On the side of a robot's forearm a loop of braided cable, 6 mm thick, rolls to and fro over an opening in the casting. It needs a floor to slide on, at about 0.2 m/s. Datum: centre of the opening, with + toward the wrist.
- Opening: 90 mm long, 64 mm high, in a milled flat.
- Threads: two M3 at +56 mm, 20.5 mm below and 18 mm above the centre line.
- A cover stands over the loop. Its walls leave free ±43 mm in height and start 48.5 mm behind the centre. Behind that wall its rim lies 1 mm above the flat, back to a seal at −60 mm.
- The cable comes up through the front third of the opening, within 12 mm of the centre line, past an earth screw at +57 mm, 8 mm up.
- Yearly need: 400.

Acetal is slippery and wears a braid little, and a flat sheet of it can be laser-cut without a tool. One millimetre of thickness is the gap under the cover's rim.

The main field is 95 × 82 mm. It overlaps the opening by 9 mm above and below and by 2 to 3 mm at the ends, and it stays inside the cover's walls.

A narrower tail, 117 mm long in all, runs out at both ends. At the rear it slips under the cover's rim, which holds it down. At the front it takes the two M3 screws, so no screw head lies where the loop rolls.

A notch 29 mm high, open to the front, lets the cable up from the opening and clears the earth screw. Its inner corners have 5 mm radii, so the sheet does not tear from them.

CAD program (CadQuery, mm):

```python
"""Glide sheet. The centre of the opening is at x = 289, and x grows toward the wrist; heights, named z in the lists, are drawn along y."""

import cadquery as cq


def oblong(x0, x1, z0, z1, r):
    """A sheet in the shape of a rounded rectangle."""
    return (
        cq.Workplane("XY")
        .center((x0 + x1) / 2, (z0 + z1) / 2)
        .rect(x1 - x0, z1 - z0)
        .extrude(GASKET)
        .edges("|Z")
        .fillet(r)
    )


GASKET = 1
CLEAR = {3: 3.4, 4: 4.5, 5: 5.5, 6: 6.6, 8: 9, 10: 11}
GLIDE_SHEET, GLIDE_TAIL, GLIDE_NOTCH = oblong(241, 336, -41, 41, 5), oblong(233, 350, -26, 22, 4), oblong(302, 360, -15, 14, 5)
GLIDE_HOLES = [(345, -20.5), (345, 18)]

result = (
    GLIDE_SHEET
    .union(GLIDE_TAIL)
    .cut(GLIDE_NOTCH)
    .faces(">Z")
    .workplane(origin=(0, 0, 0))
    .pushPoints(GLIDE_HOLES)
    .hole(CLEAR[3])
)
```
